The rear end of a 20 x 20 mm stepping motor is closed by this part, which also centres the rear bearing on the stator's 12 H6 bore so that a 0.05 mm rotor gap stays even. Distances run rearward from the stator's end face. The 9 x 4 mm bearing lies at 1.55 to 5.55 mm, must slide axially, and carries 16 N radially. A shim and an 8.8 mm wave washer behind it, pressing with 4.8 N, end at 6.6 mm. The 4 mm shaft ends at 7.3 mm, and 7.8 mm of depth is free. Coil insulation stands 2.6 mm high with flats 8.79 mm from the axis. Four M1.6 screws on a 14.4 mm square, with 2.8 mm heads 0.85 mm high, must seat at 5.8 mm. The motor works indoors to IP40, and 100,000 caps are needed a year.

A hollow with a central boss draws straight off a core, so I die-cast the cap in A380. It is machined from both ends and painted black, with the fits masked.

The boss ends in a 12.005 js7 spigot that enters the stator by 0.45 mm. It is true to the bearing seat within 0.02 mm, because the screws, in 1.8 mm holes, could let the cap shift by 0.1 mm. The seat is 9 H6, so the ring can slide under the washer, and it is 6.6 mm deep. A 1.2 mm wall behind it backs the washer and makes the cap 7.8 mm long.

A 5 mm hole in that wall clears the shaft by 0.5 mm all round, too little for a 1 mm probe. The screw heads sit in 3 mm counterbores 2 mm deep and stay below the surface. The hollow's flats start 8.95 mm from the axis and have 2 degrees of draft.

The model, in CadQuery:

```python
"""Rear cap."""

from math import cos, radians, tan
import cadquery as cq

FRAME = 20
LENGTH = 27
CORNER = 2.3  # cut corners of the black body
EDGE, LEAD_IN = 0.2, 0.3
SHEET = 0.35
STATOR_SHEETS = 32
STACK = STATOR_SHEETS * SHEET
STACK_Y = 8
STACK_END_Y = STACK_Y + STACK
BORE = 12
POLES = 8
POLE_PITCH = 360 / POLES
BEARING_D = 9
REAR_WALL = 1.2
CAP_L = LENGTH - STACK_END_Y
OUTER_DRAFT, INNER_DRAFT = 1, 2
CORNER_R = 0.3
CAP_WEB = 3
CAVITY, CAVITY_R, FLOOR_R = 8.95, 0.8, 0.5  # from the axis to the wall round the coil ends
SPIGOT_D, SPIGOT_H = BORE + 0.005, 0.45  # js7, a transition fit in the stator's honed H6 bore: it sets the two bearings in line and keeps the air gap even
BOSS_FOOT_D, BOSS_CUT = 12.8, 4  # the boss is machined this far in from the rim
BOSS_TOP_D = BOSS_FOOT_D - 2 * BOSS_CUT * tan(radians(INNER_DRAFT))  # as cast, level with the rim
SHAFT_HOLE = 5
TIE_SQUARE, TIE_HOLE = 14.4, 1.8
HEAD_SEAT_D, HEAD_SEAT_DEPTH = 3, 2


def octagon(flat):
    """Eight flats at this distance from the axis, one square to each pole."""
    return cq.Sketch().regularPolygon(
        flat / cos(radians(POLE_PITCH / 2)), POLES, POLE_PITCH / 2
    )


def frame_outline(corner, radius):
    return (
        cq.Sketch()
        .rect(FRAME, FRAME)
        .vertices()
        .chamfer(corner)
        .reset()
        .vertices()
        .fillet(radius)
        .reset()
    )


def cast_boss(length):
    return cq.Workplane("XY").circle(BOSS_TOP_D / 2).extrude(length, taper=-INNER_DRAFT)


def coil_room(depth):
    """The hollow for the coil ends, round the cast foot of the bearing boss."""
    return (
        cq.Workplane("XY")
        .placeSketch(octagon(CAVITY))
        .extrude(depth, taper=INNER_DRAFT)
        .edges("not(<Z or >Z)")
        .fillet(CAVITY_R)
        .cut(cast_boss(depth))
        .faces(">Z")
        .edges()
        .fillet(FLOOR_R)
    )


def end_shield(length, web, seat_d, seat_depth):
    """The cap before its shaft and screw holes: the rim on z = 0, the hollow, the spigot and the bearing seat."""
    boss_cut = cq.Workplane("XY").circle(BOSS_FOOT_D / 2 + FLOOR_R).extrude(BOSS_CUT)
    spigot = (
        cq.Workplane("XY", origin=(0, 0, -SPIGOT_H))
        .circle(SPIGOT_D / 2)
        .extrude(SPIGOT_H + BOSS_CUT)
    )
    return (
        cq.Workplane("XY")
        .placeSketch(frame_outline(CORNER, CORNER_R))
        .extrude(length, taper=OUTER_DRAFT)
        .cut(coil_room(length - web))
        .cut(boss_cut)
        .union(spigot)
        .faces("<Z")
        .edges()
        .chamfer(EDGE / 2)
        .faces("<Z")
        .workplane(origin=(0, 0, 0))
        .cskHole(seat_d, seat_d + 2 * LEAD_IN, 90, depth=SPIGOT_H + seat_depth)
    )


cap = (
    end_shield(CAP_L, CAP_WEB, BEARING_D, CAP_L - REAR_WALL)
    .faces(">Z")
    .workplane(origin=(0, 0, 0))
    .hole(SHAFT_HOLE)
    .rarray(TIE_SQUARE, TIE_SQUARE, 2, 2)
    .cboreHole(TIE_HOLE, HEAD_SEAT_D, HEAD_SEAT_DEPTH)
)

result = cap
```
